Two of these stand upright inside the 1.5 mm steel door of a switch cabinet, one on each side of the controller's cut-out, to stiffen the door and to hold P-clips for a 10 mm wire loom. From the door's centre, the clips' M4 screws lie on the lines x ±120; two are used, at y -50 and 175 on the lock side, and clips for added wires should fit at other heights within y ±200, each with a 5 mm high nut and 5.4 mm of screw end between strip and door. The cut-out spans y 61 to 199, the controller's clamps reach x ±73, lock nuts begin at x 134, the load is the weight of a few wires, and 2,000 doors a year take 4,000 pieces.

Clips need a row of holes that doesn't pierce the sealed door, so the strip holds them clear of it. It is a Z of 1.21 mm DC01 steel, laser cut and folded, spot welded by its foot and powder coated with the door.

The outer leg stands 12 mm from the door and leaves 10.8 mm behind it, enough for the nut and the screw's end. Its far edge is open, so the nuts go in from that side. Seventeen 4.5 mm holes at 25 mm pitch cover y ±200 and include both places in use.

At 420 mm long, the strip runs 11 mm past the top of the cut-out and stiffens the sheet beside it. Across, it takes x 95 to 128: clear of the controller's clamps, and 6 mm from the lock nuts. The holes are symmetrical about the middle, so the same piece turned half round serves the other side.

The model, in build123d:

```python
"""Door strip, as it stands on the lock side.

x = 0 is its row of holes, 120 mm from the door's centre; z = 0 is the door's inner face, and -z points into the cabinet.
"""

from build123d import *

BEND_R = 1.5
STRIP_L = 420
STRIP_RISE = 12
STRIP_PITCH = 25
STRIP_T, STRIP_FOOT, STRIP_WEB, STRIP_EDGE, STRIP_HOLE = 1.21, 25, 10, 8, 4.5  # from their row of holes
SIDES = (-1, 1)


def folded(plane, line, t, r):
    """Section of a sheet along its middle line, with square bends of inside radius r."""
    line = [Vector(p) for p in line]
    normals = [(b - a).normalized().rotate(Axis.Z, 90) for a, b in zip(line, line[1:])]
    shifts = [normals[0], *(a + b for a, b in zip(normals, normals[1:])), normals[-1]]
    right, left = ([p + s * (side * t / 2) for p, s in zip(line, shifts)] for side in SIDES)
    with BuildSketch(plane) as sketch:
        Polygon(*right, *reversed(left), align=None)
        for k in range(1, len(line) - 1):
            inner, outer = (left[k], right[k]) if normals[k - 1].cross(normals[k]).Z > 0 else (right[k], left[k])
            fillet(sketch.vertices().sort_by_distance(inner)[0], r)
            fillet(sketch.vertices().sort_by_distance(outer)[0], r + t)
    return sketch.sketch


m = STRIP_T / 2
with BuildPart() as strip:
    line = [(-STRIP_FOOT, -m), (-STRIP_WEB, -m), (-STRIP_WEB, m - STRIP_RISE), (STRIP_EDGE, m - STRIP_RISE)]
    extrude(folded(Plane.XZ, line, STRIP_T, BEND_R), STRIP_L / 2, both=True)
    with GridLocations(1, STRIP_PITCH, 1, STRIP_L // STRIP_PITCH + 1):
        Hole(STRIP_HOLE / 2)

result = strip.part
```
